Job: close the arm clamp of a racing drone from above and carry its control boards. Heights count from the tops of the arms; x and y from the midpoint of the motors, y forward.

Four arms, 12.8 wide, lie beneath, the front pair 15.8 degrees ahead of straight across and the rear pair 41.5 behind. Their M3 screws come from below at (±42.0, 71.9), (±9.3, 62.6), (±40.4, −25.0) and (±14.9, −2.5), and end at height 5. They must come out from below with the boards in place. A motor's 20 N acts up to 103 mm beyond the outer screw.

The boards centre on (0, 32), on 20 and 25.5 squares (M2) or 30.5 (M3). M3 x 25 screws from below must stand at least 20 mm above their 1.55 mm nuts. The next deck is at height 29.

Room: sleeves 7.8 across at (±17.75, 81.5) and (±16.25, −24); side covers at x ±24.7, open over the arms. Quantity: 300 yearly.

The arm screws need threads that nobody has to hold, so the plate takes eight press nuts from above, in 4.2 mm holes. The screws pull each nut's collar down onto the plate, and its toothed shank only has to stop it turning.

3 mm phenolic laminate, routed underside up, suits both screw lengths. A nut with a 1.5 mm collar and a 1.5 mm shank spans heights 1.5 to 4.5, so a screw ending at 5 fills its thread. For the boards I sink the screw heads 1 mm into the underside. That leaves 25 − 2 − 1.55 = 21.45 mm above the nuts, with the tips 3 mm below the deck. The recesses are diagonal slots, 6 mm wide.

A finger as wide as the arm covers each root and ends 6 mm past the outer screw. Between the fingers the plate is 45 mm wide, inside the covers. Its middle runs from y −14 to 71, clear of the sleeves. There is a square window in the middle.

The part in CadQuery (millimetres):

```python
"""Sandwich plate. Drawn underside up, as it is routed."""

import math
import cadquery as cq

WHEELBASE = 300
MOTOR_X = 117.5
MOTOR_Y = math.sqrt((WHEELBASE / 2) ** 2 - MOTOR_X**2)
FRONT_SWEEP, REAR_SWEEP = 15.8, -41.5  # of the right arms, from straight across
PLATE_T = 3
M3_CLEAR = 3.2
M2_CLEAR = 2.2
NUT_HOLE = 4.2
ARM_HALF = 6.4
FRONT_SCREW, REAR_SCREW = 78.5, 103  # from the motor axis to the outer clamp screw
CLAMP_PITCH = 34  # on to the inner clamp screw
WAIST_HALF, WAIST_R = 22.5, 10
FINGER_PAST, FINGER_R = 6, 3  # upper fingers, beyond the outer screw
SANDWICH_NOSE_Y, SANDWICH_TAIL_Y = 71, -14
CENTRE_BAY_Y = 32
STACK_M3, STACK_M2 = 30.5, (20, 25.5)  # hole squares of flight controllers and video transmitters
BAY_WINDOW, BAY_WINDOW_R = 11, 2
KEY_SLOT_W = 6  # takes the board screws' heads, 5.7 across
HEAD_RECESS = 1  # under the sandwich plate: an M3 x 25 stands over 21 above its nut, for two boards on grommets and their lock nut
FRONT_ARM = ((MOTOR_X, MOTOR_Y), FRONT_SWEEP, FRONT_SCREW)
REAR_ARM = ((MOTOR_X, -MOTOR_Y), REAR_SWEEP, REAR_SCREW)
SIDES = (1, -1)  # right, left


def step(point, length, angle):
    return (point[0] + length * math.cos(math.radians(angle)), point[1] + length * math.sin(math.radians(angle)))


def on_arm(arm, inward, ahead=0):
    """A point of a right arm, measured inward from its motor and ahead of its axis."""
    motor, sweep, _ = arm
    return step(step(motor, -inward, sweep), ahead, sweep + 90)


def arm_edge(arm, ahead, x):
    """Where the front or rear edge of a right arm crosses x."""
    px, py = on_arm(arm, 0, ahead)
    return (x, py + (x - px) * math.tan(math.radians(arm[1])))


def pairs(*points):
    return [(side * x, y) for x, y in points for side in SIDES]


def square(y, across, along=None):
    return pairs(*[(across / 2, y + way * (along or across) / 2) for way in (1, -1)])


CLAMP_SCREWS = pairs(*[on_arm(arm, arm[2] + more) for arm in (FRONT_ARM, REAR_ARM) for more in (0, CLAMP_PITCH)])
BOARD_SCREWS = square(CENTRE_BAY_Y, STACK_M3)


def about_y(half):
    """A right half, completed by its left one."""
    return [*half, *[(-x, y) for x, y in reversed(half)]]


def bay_window():
    return (
        cq.Workplane("XY", origin=(0, CENTRE_BAY_Y, 0))
        .rect(BAY_WINDOW, BAY_WINDOW)
        .extrude(PLATE_T)
        .edges("|Z")
        .fillet(BAY_WINDOW_R)
        .rotate((0, CENTRE_BAY_Y, 0), (0, CENTRE_BAY_Y, 1), 45)
    )


def waist():
    return [arm_edge(FRONT_ARM, -ARM_HALF, WAIST_HALF), arm_edge(REAR_ARM, ARM_HALF, WAIST_HALF)]


def finger(arm):
    return [on_arm(arm, arm[2] - FINGER_PAST, way * ARM_HALF) for way in (1, -1)]


def crossing(arm, ahead, y):
    px, py = on_arm(arm, 0, ahead)
    return (px + (y - py) / math.tan(math.radians(arm[1])), y)


half = [crossing(FRONT_ARM, ARM_HALF, SANDWICH_NOSE_Y), *finger(FRONT_ARM), *waist(), *finger(REAR_ARM), crossing(REAR_ARM, -ARM_HALF, SANDWICH_TAIL_Y)]

# Outline: finger tips first, then the waist, nose and tail corners
plate = (
    cq.Workplane("XY")
    .polyline(about_y(half))
    .close()
    .extrude(PLATE_T)
    .edges("|Z")
    .filter(lambda e: abs(e.Center().x) > WAIST_HALF + 1)
    .fillet(FINGER_R)
    .edges("|Z")
    .filter(lambda e: abs(e.Center().x) < WAIST_HALF + 1)
    .fillet(WAIST_R)
    .cut(bay_window())
)

# Room for the board screws' heads, on all three hole squares
plate = (
    plate.faces(">Z")
    .workplane(origin=(0, CENTRE_BAY_Y, 0))
    .polarArray((STACK_M3 + STACK_M2[0]) / 2 / math.sqrt(2), 45, 360, 4)
    .slot2D((STACK_M3 - STACK_M2[0]) / math.sqrt(2) + KEY_SLOT_W, KEY_SLOT_W)
    .cutBlind(-HEAD_RECESS)
)

plate = (
    plate.faces(">Z")
    .workplane(origin=(0, 0, 0))
    .pushPoints(CLAMP_SCREWS)
    .hole(NUT_HOLE)
    .pushPoints(BOARD_SCREWS)
    .hole(M3_CLEAR)
    .pushPoints([point for pitch in STACK_M2 for point in square(CENTRE_BAY_Y, pitch)])
    .hole(M2_CLEAR)
)

result = plate
```
